- Connecting rod between the calf drive's crank and the heel of a robot's foot.
- Datum: the drive's axis. The ankle's axis is parallel to it, 180 mm below. Crank and heel levers are both 40 mm long and point backward, so the rod stays parallel to the shin.
- Both levers swing 25 degrees up and down.
- At each end a 5 mm shoulder screw runs in a composite bush, 7 mm outside and 5 mm long, pressed into the rod.
- Crank and heel leave a space 5.6 mm wide for the rod.
- The shin's frame lies in the same plane. Round the drive's axis its edge reaches back 32 mm. From a point 31.4 mm behind the axis and 6.1 mm below it, the edge runs straight down, leaning forward by 11.2 degrees.
- Force: up to 745 N, push and pull.
- Classroom dust, no water.
- 100 a year.

A flat bar with two eyes in one plane can be cut straight from sheet. I take 5 mm mild steel, laser-cut, with the eyes reamed to 7 mm for the bushes. The thickness equals the bush's length and leaves 0.3 mm on each side.

The eyes are 13 mm across, with 3 mm of wall round the bush: 745 / (6 × 5) = 25 MPa.

Between them the rod narrows to 7 mm, and the shin's frame is the reason. With the levers 25 degrees up, the rod's centre line is 40 × cos 25° = 36.3 mm behind the drive's axis. A half width of 3.5 mm clears the frame by 0.75 mm; a bar as wide as the eyes would strike it.

The upper eye comes closer still. With the levers 25 degrees down it lies 40 × sin 25° = 16.9 mm below the drive's axis, where the frame's edge is 29.27 mm back. That leaves (36.25 − 29.27) × cos 11.2° − 6.5 = 0.35 mm. It is the tightest spot, so the eyes mustn't be made any wider.

The slim part still stands the push. It buckles at about π² × 205,000 × 73 / 180² = 4,600 N, over six times the load. Radii of 20 mm lead from the shank into the eyes.

The model, in OpenSCAD:

```openscad
// Ankle rod, lying flat: the ankle's axis is z through the origin, and x points up the shin to the drive's axis.

$fn = 96;

CALF_Z = 235;
ANKLE_Z = 55;
ROD_T = 5;
ROD_BUSH = 7;

length = CALF_Z - ANKLE_Z;
eye_r = 6.5;
neck_r = 20;
neck = [14, 23.5];  // centre of the inside corner between eye and shank
eps = 0.01;

// Direction from the eye's centre to where its straight flank starts.
flank = atan2(neck.y, neck.x) + acos((eye_r + neck_r) / norm(neck));

function arc(centre, r, from, to) =
    let (n = ceil(abs(to - from) / 360 * $fn))
    [for (i = [0:n]) centre + r * [cos(from + (to - from) * i / n), sin(from + (to - from) * i / n)]];

// One end of the rod, anticlockwise from the top of the shank round the eye.
end = concat(
    arc(neck, neck_r, 270, 180 + flank),
    arc([0, 0], eye_r, flank, 360 - flank),
    arc([neck.x, -neck.y], neck_r, 180 - flank, 90)
);

module outline() {
    polygon(concat(end, [for (p = end) [length - p.x, -p.y]]));
}

difference() {
    linear_extrude(ROD_T) outline();
    for (x = [0, length])
        translate([x, 0, -eps]) cylinder(d = ROD_BUSH, h = ROD_T + 2 * eps);
}
```
